Head of a small pet robot, fixed to its body. In mm from the middle of the face: x sideways, y rearward, z up.

- Two neck posts, 14 across, end at z −18 on (±15, 22.5). M3 screws enter them from inside the head.
- Two displays: boards 27.3 × 27.8 × 1.2, centred on x ±16.5, z 0.5; glass 1.5 thick in front. The 0.96 inch picture shows through a window of 25 × 13.6, centred on z 2.3.
- A removable cap closes the top, its underside at z 20.4. Its lower edge is at z 5.4; it laps the sides from outside and forms the back above that edge, 3.2 thick. Its fingers keep the displays down. Magnets, 8 × 3, hold it at (±26.5, 19), meeting at z 13.
- A touch sensor, 11 × 15 × 1, lies 0.3 below the cap, centred on y 13.5. No wire may go to the cap.
- A 61 × 14 circuit board lies at z −10.5, with tapping screws at (±26.5, 34).
- A plug of 11.9 × 4.5 passes the floor near y 51.
- The robot may be lifted by the head: 20 N.
- Yearly need: 5.

With the cap off, everything should be in reach from above, so the head is an open tub: 86 mm wide, 38 high and 58 deep, with round cheeks and 2 mm walls. It is printed upright in PLA, with supports under the cheeks and in the eye windows.

The face is 5.8 mm thick because it holds the displays. They drop into channels behind a 1.2 mm skin and need no screws.

The floor is 3.6 mm thick, with 1 mm recesses that locate the neck posts. That leaves 2.6 mm under each screw head. Lifting at 20 N shears 10 N over π × 5.6 × 2.6 = 46 mm², only 0.2 MPa. Bending counts for more: 10 N at 16.7 mm, the way from a screw to the face, on a section 11 mm wide (the recess less its hole) and 2.6 thick, gives 167 / 12.4 = 13 MPa. PLA bears about 50.

Two 12 mm pillars carry the magnets. The touch sensor sits on a bracket behind the face, whose underside slopes at 45° and prints without support. Bosses take the circuit board, and a 15 × 7 mm slot passes the plug.

The part in FreeCAD (millimetres):

```python
"""Head."""

import FreeCAD as App
import Part
from FreeCAD import Vector

SIDES = (1, -1)  # left, right
M3_HOLE = 3.4
TAP_PILOT = 1.7
TAP_DEPTH = 5.5
BOSS_D = 7
PLAY = 0.2  # each side, round printed pieces
POST_X = 15
POST_Y = -68
POST_D = 14
POST_SEAT = 1
HEAD_W, HEAD_H, HEAD_D, HEAD_WALL, FACE_Y = 86, 38, 58, 2, -90.5
EYE_X, EYE_Z, EYE_WINDOW, FACE_SKIN, FACE_T = 16.5, 2.3, (25, 13.6), 1.2, 5.8
CAP_W = 92
CAP_R = 22.6
CAP_RISE = 1
CAP_T = 3.2
CAP_EDGE_Z = 5.4
CAP_TOP = CAP_RISE + CAP_R
CAP_BACK_T = 3.2
HEAD_FLOOR_Z, PILLAR_X, PILLAR_Y, PILLAR_D, PILLAR_TOP = -15.4, 26.5, 19, 12, 13
MAGNET_D, MAGNET_H = 8, 3  # two pairs hold the cap with about 24 N, three times the robot's weight
TOUCH_PAD, TOUCH_PAD_Y, TOUCH_GAP, TOUCH_SEAT = (11, 15, 1), 13.5, 0.3, (8, 12)
WIRE_HOLE_Y, WIRE_HOLE = 51, (15, 7)
HEAD_BOARD_Y = 34
HEAD_BOARD_Z = -10.5
HEAD_BOARD_HOLES = [(s * 26.5, 0) for s in SIDES]
DISPLAY_BOARD, DISPLAY_GLASS, DISPLAY_Z, MODULE_T = (27.3, 27.8), (26.7, 1.5, 19.3), 0.5, 1.2


def block(xs, ys, zs):
    """A box between two values on each axis."""
    return Part.makeBox(*(b - a for a, b in (xs, ys, zs)), Vector(xs[0], ys[0], zs[0]))


def rod(start, way, d, length):
    """A cylinder from a point, along a direction."""
    return Part.makeCylinder(d / 2, length, Vector(*start), way)


def about(middle, size):
    return middle - size / 2, middle + size / 2


def slot(width, height):
    """A face with round ends, centred on the origin."""
    r = height / 2
    c = width / 2 - r
    return Part.Face(Part.Wire([
        Part.LineSegment(Vector(-c, -r, 0), Vector(c, -r, 0)).toShape(),
        Part.Arc(Vector(c, -r, 0), Vector(c + r, 0, 0), Vector(c, r, 0)).toShape(),
        Part.LineSegment(Vector(c, r, 0), Vector(-c, r, 0)).toShape(),
        Part.Arc(Vector(-c, r, 0), Vector(-c - r, 0, 0), Vector(-c, -r, 0)).toShape(),
    ]))


def across(face, y):
    """The face stood upright (x, z) at this y; it extrudes forward."""
    return face.rotated(Vector(0, 0, 0), Vector(1, 0, 0), 90).translated(Vector(0, y, 0))


Z = Vector(0, 0, 1)

bottom, top = -HEAD_H / 2, HEAD_H / 2
post_y = POST_Y - FACE_Y
board_w, board_h = DISPLAY_BOARD
board_z = DISPLAY_Z - board_h / 2

head = across(slot(HEAD_W, HEAD_H), HEAD_D).extrude(Vector(0, -HEAD_D, 0))
rims = [e for e in head.Edges if abs(e.CenterOfMass.y - HEAD_D / 2) > 1]
head = head.makeFillet(1, rims)

cavity = across(slot(HEAD_W - 2 * HEAD_WALL, HEAD_H - 2 * HEAD_WALL), HEAD_D - HEAD_WALL)
cavity = cavity.extrude(Vector(0, -(HEAD_D - HEAD_WALL - FACE_T), 0))
# thick floor over the neck
cavity = cavity.cut(block(about(0, HEAD_W), (0, HEAD_D), (bottom, HEAD_FLOOR_Z)))
head = head.cut(cavity)

# open on top behind the face; the cap laps the sides and continues the back
head = head.cut(block(about(0, CAP_W), (FACE_T, HEAD_D), (CAP_EDGE_Z + 3, top)))
head = head.cut(block(about(0, CAP_W), (HEAD_D - CAP_BACK_T - 2 * PLAY, HEAD_D), (CAP_EDGE_Z - PLAY, top)))

for s in SIDES:
    head = head.cut(block(about(s * EYE_X, EYE_WINDOW[0]), (0, FACE_T), about(EYE_Z, EYE_WINDOW[1])))

for s in SIDES:  # channels for the displays, seats for the neck, pillars for the cap's magnets
    head = head.cut(block(about(s * EYE_X, board_w + 2 * PLAY), (FACE_SKIN, FACE_SKIN + DISPLAY_GLASS[1] + MODULE_T + 1.5 * PLAY), (board_z, top)))
    head = head.cut(block(about(s * EYE_X, EYE_WINDOW[0]), (FACE_SKIN, FACE_T), (board_z + 2, top)))
    head = head.cut(rod((s * POST_X, post_y, bottom), Z, POST_D + 2 * PLAY, POST_SEAT))
    head = head.cut(rod((s * POST_X, post_y, bottom), Z, M3_HOLE, 5))
    head = head.fuse(rod((s * PILLAR_X, PILLAR_Y, PILLAR_TOP), -Z, PILLAR_D, PILLAR_TOP - HEAD_FLOOR_Z))
    head = head.cut(rod((s * PILLAR_X, PILLAR_Y, PILLAR_TOP), -Z, MAGNET_D + PLAY, MAGNET_H))

for x, y in HEAD_BOARD_HOLES:
    head = head.fuse(rod((x, HEAD_BOARD_Y + y, HEAD_BOARD_Z), -Z, BOSS_D, HEAD_BOARD_Z - HEAD_FLOOR_Z))
    head = head.cut(rod((x, HEAD_BOARD_Y + y, HEAD_BOARD_Z), -Z, TAP_PILOT, TAP_DEPTH))

# a bracket holds the touch sensor just under the cap, so that no wire goes to the cap
(seat_w, seat_l), seat_z = TOUCH_SEAT, CAP_TOP - CAP_T - TOUCH_GAP - TOUCH_PAD[2]
seat_x = seat_w / 2 - PLAY
bracket = Part.Face(Part.makePolygon([
    Vector(-seat_x, FACE_T, seat_z - seat_l - 3),
    Vector(-seat_x, FACE_T + seat_l, seat_z - 3),
    Vector(-seat_x, FACE_T + seat_l, seat_z),
    Vector(-seat_x, FACE_T, seat_z),
    Vector(-seat_x, FACE_T, seat_z - seat_l - 3),
]))
head = head.fuse(bracket.extrude(Vector(2 * seat_x, 0, 0)))
head = head.cut(block(about(0, seat_w), about(TOUCH_PAD_Y, 3), (seat_z - 1.4, seat_z)))

wire_hole = slot(*WIRE_HOLE).translated(Vector(0, WIRE_HOLE_Y, bottom))
head = head.cut(wire_hole.extrude(Vector(0, 0, HEAD_FLOOR_Z - bottom)))

result = head.removeSplitter()
Part.show(result)
```
